Inside an aircraft's body, two upright ribs tie the frame at the wing's main spar to the one behind it, and they hold the wing's rear tube; 24 a year, indoors-dry and as light as possible. The frames are 4 mm thick, and their facing sides are 259 mm apart. Measured aft from the front one and up from the ground, in mm, a 30 square spar tube passes at (15, 704) and touches the front frame, a 10 round tube passes at (168, 700) and pushes up or down with up to 310 N, a shelf lies on top at z 738, and the frames have slots for 4 thick tabs at z 674 to 686 in front and z 700 to 724 behind.

The 310 N acts on a beam between two frames, with 109 N going to the front and 201 N to the rear. A flat web of 4 mm plywood does this, and laser cutting gives the tabs that set it square for gluing.

The web is 66 mm high, from z 672 up to the shelf. The spar touches the front frame, so its opening is a notch in the rib's front edge, 30.2 mm high, with 17 mm of wood below and 19 mm above. The rear tube has a 10.2 mm hole; its bearing pressure is 310 / (10 × 4) = 8 MPa.

Two long slots, 46 mm high, take out over two fifths of the weight and leave 10 mm strips above and below. The longer slot is the hardest-worked place: the 109 N bends its strips as well as pulling them, about 33 MPa together. I therefore make the slots no taller, and leave 10 mm of wood on both sides of the tube's hole.

The model, in CadQuery:

```python
"""Wing box rib. Its x runs aft, with the front frame's facing side at x = 132, and its y is the height above the ground."""

import cadquery as cq

PLY = 4
SPAR_FRAME_Y = 128
GEAR_Y = 391
BOX_Z = (672, 738)
BOX_TABS = ((674, 686), (700, 724))
WING_Z = 688
SPAR_Y, SPAR_Z, REAR_SPAR_Y, REAR_SPAR_Z = 147, 16, 300, 12
JOINER = (30, 1.2)
REAR_JOINER = (10, 1)


def slot(body, a, b, width):
    """A level slot through the body, with its end centres at x = a and x = b."""
    return body.moveTo((a + b) / 2, (low + high) / 2).slot2D(b - a + width, width).cutThruAll()


front, (low, high) = SPAR_FRAME_Y + PLY, BOX_Z
rib = (
    cq.Workplane("XY")
    .moveTo((front + GEAR_Y) / 2, (low + high) / 2)
    .rect(GEAR_Y - front, high - low)
    .extrude(PLY / 2, both=True)
)
for y, tab in zip((front, GEAR_Y), BOX_TABS):
    rib = rib.moveTo(y, sum(tab) / 2).rect(2 * PLY, tab[1] - tab[0]).extrude(PLY / 2, both=True)

rib = (
    rib.moveTo(SPAR_Y, WING_Z + SPAR_Z)
    .rect(JOINER[0] + 0.2, JOINER[0] + 0.2)
    .cutThruAll()
    .moveTo(REAR_SPAR_Y, WING_Z + REAR_SPAR_Z)
    .circle((REAR_JOINER[0] + 0.2) / 2)
    .cutThruAll()
)
rib = slot(rib, 196, 262, 46)
rib = slot(rib, 338, 356, 46)

result = rib
```
